- Outer bearing of a pool robot's drive shaft, just outside its seals. It should also keep grit from them.
- The shaft is stainless, 8 mm, and turns at 85 rpm in pool water.
- Distances are from the end face of the housing's boss. The housing is plastic, with a reamed seat 23 mm across and 14.5 deep; the boss is 28 mm outside.
- A pinion's hub, 13 mm across, starts 3 mm out from that face. At peak the teeth push sideways with 150 N, 10 mm out.
- A side frame covers the boss 2 mm out from the face, with an 18 mm hole round the shaft. It may serve as a stop.
- No grease can be relied on. Two per robot: 100,000 a year.

Acetal runs on stainless steel with water alone, and at this volume a moulded bush costs far less than a sealed ball bearing.

The bore is 14.5 mm long and 8.12 mm at the outer end, opening slightly inward with its draft. So the shaft, pushed sideways, bears only near the outer end at first, on say 4 mm. Even if leverage doubles the load, 300 N on 8.12 × 4 mm is about 9 MPa at peak, and acetal yields at about 60 MPa. Wear then lengthens the contact, and widens the gap a little. The small gap is also what keeps grit back.

Between an 8 mm shaft and a 23 mm seat a solid ring would be over 7 mm thick and would shrink unevenly. Two sleeves of about 2 mm, joined by six ribs, hold the bore round.

The outside is 23.08 mm, a light press, over the 7.5 mm next to the flange; behind that it is relieved for easy entry. The flange, 26 mm across and 1.5 thick, stops against the boss. The frame then keeps it from creeping out, with 0.5 mm to spare.

CAD program (CadQuery, mm):

```python
"""Shaft bush. A water-lubricated bearing close behind the pinion, which also keeps grit from the seals. Six ribs join its two sleeves."""

from math import radians, tan
import cadquery as cq

DRAFT = tan(radians(0.7))

DRIVE_SHAFT = 8
SHAFT_BUSH = 23
SHAFT_BUSH_LONG = 13
SHAFT_BUSH_FLANGE = 1.5

bore, r, rim, foot, land = DRIVE_SHAFT / 2 + 0.06, SHAFT_BUSH / 2 + 0.04, SHAFT_BUSH / 2 + SHAFT_BUSH_FLANGE, -SHAFT_BUSH_LONG, 7.5
bush = (
    cq.Workplane("XZ")
    .polyline([(bore + 0.12, foot), (bore + 2, foot), (bore + 2.2, -0.5), (r - 2.1, -0.5), (r - 1.9, foot), (r - 0.6, foot), (r - 0.3, -land - 1), (r, -land), (r, 0), (rim, 0),
               (rim, SHAFT_BUSH_FLANGE), (bore, SHAFT_BUSH_FLANGE)])
    .close()
    .revolve(360, (0, 0, 0), (0, 1, 0))
)

start, end, tip, thick = bore + 1.2, r - 1.2, foot + 1, 1.2
growth = -tip * DRAFT
rib = (
    cq.Workplane("XY", origin=((start + end) / 2, 0, 0))
    .rect(end - start + 2 * growth, thick + 2 * growth)
    .workplane(offset=tip)
    .rect(end - start, thick)
    .loft(ruled=True)
)
for i in range(6):
    bush = bush.union(rib.rotate((0, 0, 0), (0, 0, 1), i * 60))

result = bush
```
